Reels of tape and film turn on fixed 12.7 mm steel spindles. We need a stop that an operator can put anywhere along a spindle and fix without tools.

In most places it presses a wave spring, 24 mm outside and 13 mm bore, against the reel with 18 N. In one place a reel runs directly against it; that reel has a 13 mm bore with key slots reaching 10.5 mm from the axis. With the widest reel fitted, 18.8 mm of spindle is left for the stop, measured from the spring to the spindle's end.

Our stock thumb screw is M5 x 16 with a 14 mm head. Clean indoor air, handled at every reel change. 400 a year.

A plain ring with one thumb screw can stand anywhere on a smooth spindle. Tightened by hand to about 0.3 N m, an M5 screw presses with some 300 N. Friction at its tip and on the bore opposite then holds about 90 N, five times the spring's 18 N.

The bore is 12.8 mm, 0.1 mm over the spindle, so the ring slides easily and tilts little. Its length of 18 mm fits the 18.8 mm left beside the widest reel.

The outside is 36 mm. After 1 mm chamfers the end face is still 34 mm across, which covers the 24 mm spring and also the reel's key slots, 21 mm across. The wall gives the screw 11.6 mm of thread. With the tip on the spindle, the 16 mm screw's head still stands 4 mm off the ring, so it always tightens on the spindle first.

It is turned from 6061 bar, drilled and tapped from one side at mid-length for the screw, and anodised black to stand handling.

The part in CadQuery (millimetres):

```python
"""Collar."""

import cadquery as cq

SPINDLE_D = 12.7
COLLAR = (36, 18)
THUMB_SCREW = (5, 16, 14, 8)

d, length = COLLAR
collar = (
    cq.Workplane("XY")
    .circle(d / 2)
    .extrude(length)
    .faces("|Z")
    .edges()
    .chamfer(1)
    .faces(">Z")
    .workplane()
    .hole(SPINDLE_D + 0.1)
)
thumb_screw_hole = (
    cq.Workplane("XZ", origin=(0, 0, length / 2))
    .circle(THUMB_SCREW[0] / 2)
    .extrude(-d)
)

result = collar.cut(thumb_screw_hole)
```
